- Core of a guide roller on top of a rail vehicle's truck. At a branch the roller runs along one side of a hanging rib and so chooses the way.
- Heights are above the rail plane. The finished roller is 58 mm in diameter, from 138 to 156 mm, with a polyurethane tyre at least 5 mm thick moulded on this part.
- It turns about a vertical stud on one 6203 bearing (17 x 40 x 12 mm), at 141 to 153 mm.
- The carriage below ends at 136 mm, its 23 mm boss at 141 mm. A 29 mm cap clamps the inner ring and reaches 157 mm.
- The rib's lower edge is at 145 mm.
- Side load: about 410 N, where one wheel has no rail: 515 N x 0.129 m / 0.162 m.
- A small solenoid throws the roller 74 mm across in 0.3 s.
- Clean room. 600 a year.

A solenoid throws this roller across in 0.3 s, so I keep the hub light: 6061 aluminium, turned and powder coated. Only the two end faces get the coat. The bore, the groove and the outside under the tyre are masked: 0.06 mm or more of powder would spoil the bearing's N7 fit, and the tyre bonds to bare, primed metal.

The bearing goes in from below, up to a shoulder with a 37 mm opening. The hub's weight rests on the outer ring through that shoulder, and the 29 mm cap has 4 mm of room all round. A standard 40 mm circlip under the bearing keeps the hub from lifting. Its groove is 42.5 mm across and leaves 2.75 mm of wall in the 48 mm body.

The bearing covers 141 to 153 mm and the rib touches the roller from 145 mm up, so the side load passes almost straight into the balls.

Over its top 3 mm the hub narrows to 44 mm. The tyre grows from 5 to 7 mm thick there and hooks over the cone, so it can't slide down even if its bond weakens.

The model, in CadQuery:

```python
"""Branch roller hub. Its lower face lies on z = 0, which is 138 mm above the rail plane."""

import cadquery as cq

BRANCH_HUB_D = 44
BRANCH_ROLLER_Z = 138
BRANCH_ROLLER_W = 18
BRANCH_HUB_BODY = (48, 15)  # diameter and height inside the tyre
BRANCH_BEARING_Z = 141
BALL_BEARINGS = {"6203": (17, 40, 12)}
BEARING_GRIP = 0.01  # N7 in a bore
CIRCLIPS = {40: {"groove": 42.5, "slot": 1.85}}  # DIN 472


def bearing_seat(size):
    return BALL_BEARINGS[size][1] - BEARING_GRIP


def make_branch_roller_hub():
    """The bearing lies between its shoulder and a circlip."""
    seat, low, clip, (body, step) = bearing_seat("6203"), BRANCH_BEARING_Z - BRANCH_ROLLER_Z, CIRCLIPS[40], BRANCH_HUB_BODY
    shoulder = low + BALL_BEARINGS["6203"][2]
    hub = (
        cq.Workplane("XZ")
        .polyline([
            (seat / 2, 0.3),
            (seat / 2 + 0.3, 0),
            (body / 2, 0),
            (body / 2, step),
            (BRANCH_HUB_D / 2, step + 2),
            (BRANCH_HUB_D / 2, BRANCH_ROLLER_W),
            (37 / 2 + 1.5, BRANCH_ROLLER_W),
            (37 / 2, BRANCH_ROLLER_W - 1.5),
            (37 / 2, shoulder),
            (seat / 2, shoulder),
        ])
        .close()
        .revolve(360, (0, 0, 0), (0, 1, 0))
    )
    groove = cq.Workplane("XY").workplane(offset=low - clip["slot"]).circle(clip["groove"] / 2).extrude(clip["slot"])
    return hub.cut(groove)


result = make_branch_roller_hub()
```
